When a clutch is released, its diaphragm spring rocks on a wire ring. Nine studs hang that ring from the cover. Heights are downward from the cover's inner face, radii from the clutch's axis.

- Cover: aluminium 6061-T6, with 6.1 mm holes on radius 69. The wall is 6 mm thick there, under a flat seat 14 mm across and 1 mm deep.
- Stack to be held: upper ring, 3.5 mm wire sunk 0.5 mm into the cover; spring, 2.5 mm; lower ring, 3.5 mm wire. Together 9.0 mm, and the spring must be free to tilt.
- Both rings are centred on radius 75.9, just outside the studs.
- The stud passes a spring window 10.2 mm wide and 11 mm long radially, and centres the spring by its sides.
- Release load: 2.5 kN over nine studs.
- Speed: up to 8,500 rpm.
- Free space: down to 13.5 mm, 11 mm round the stud's axis.
- Permanent joint; 27,000 a year.

The ring hangs 6.9 mm to one side of the stud, so bending decides the sizes. Each stud carries 2,500 / 9 = 280 N, which makes 1.9 N m. In the 6 mm shank through the cover this gives about 91 MPa, and 10 MPa of tension comes on top. Soft C10C steel bears that and can be riveted cold.

Speed asks more. At 8,500 rpm the 11 g of body and foot below the cover pull outward with 620 N, which makes 4.7 N m at the cover's face. Bending alone would put 220 MPa in the shank, too much for soft C10C. The 10 mm shoulder prevents this: its outer edge bears on the cover some 3.8 mm from the axis, so the shank is mostly pulled, with about 1,240 N or 44 MPa. The aluminium under that edge sees some 110 MPa, well below its yield point.

The body is 10 mm thick, which leaves the spring 0.1 mm each side in its window. It is 9.15 mm long from the cover to the foot, 0.15 more than the stack, so the spring can tilt. The shoulder on the cover fixes this length however hard the tail is riveted.

The foot is 17.5 mm across and so reaches past the ring's centreline. It is 3 mm thick, with a 1.2 mm fillet under the body.

The tail has a 2.8 mm bore, 3 mm deep, which lets it spread into an 8 mm head with little force on the aluminium. Cold heading suits 27,000 a year.

CAD program (CadQuery, mm):

```python
"""Pivot stud. As riveted; the shoulder that meets the cover lies at z = 0.

z points up into the cover, so the foot lies at negative z. The constants ending in _Z are heights above the flywheel's crankshaft side.
"""

import cadquery as cq

EDGE = 0.5
CROWN_Z = 74
CEILING_Z = 67
GROOVE_DEPTH = 0.5
SEAT_DEPTH = 1
DIAPHRAGM_T = 2.5
STUD_SHANK, STUD_HEAD, STUD_HEAD_H, STUD_BORE, STUD_BORE_DEPTH = 6, 8, 3, 2.8, 3
STUD_SHOULDER, STUD_FOOT, STUD_FOOT_H, STUD_FILLET, RING_WIRE = 10, 17.5, 3, 1.2, 3.5
PIVOT_PLAY = 0.15
RING_Z = CEILING_Z + GROOVE_DEPTH - RING_WIRE / 2
DIAPHRAGM_Z = RING_Z - RING_WIRE / 2 - DIAPHRAGM_T
STUD_GRIP = CEILING_Z - DIAPHRAGM_Z + RING_WIRE + PIVOT_PLAY

seat = CROWN_Z - SEAT_DEPTH - CEILING_Z
foot = -STUD_GRIP - STUD_FOOT_H

stud = (
    cq.Workplane("XY", origin=(0, 0, foot))
    .circle(STUD_FOOT / 2).extrude(STUD_FOOT_H)
    .faces(">Z").workplane().circle(STUD_SHOULDER / 2).extrude(STUD_GRIP)
    .edges(cq.selectors.RadiusNthSelector(0)).edges("<Z").fillet(STUD_FILLET)
    .faces("<Z").edges().fillet(EDGE)
    .faces(">Z").workplane().circle(STUD_SHANK / 2).extrude(seat)
    .faces(">Z").workplane().circle(STUD_HEAD / 2).extrude(STUD_HEAD_H)
    .faces(">Z").edges().fillet(0.8)
    .faces(">Z").workplane().hole(STUD_BORE, STUD_BORE_DEPTH)
)

result = stud
```
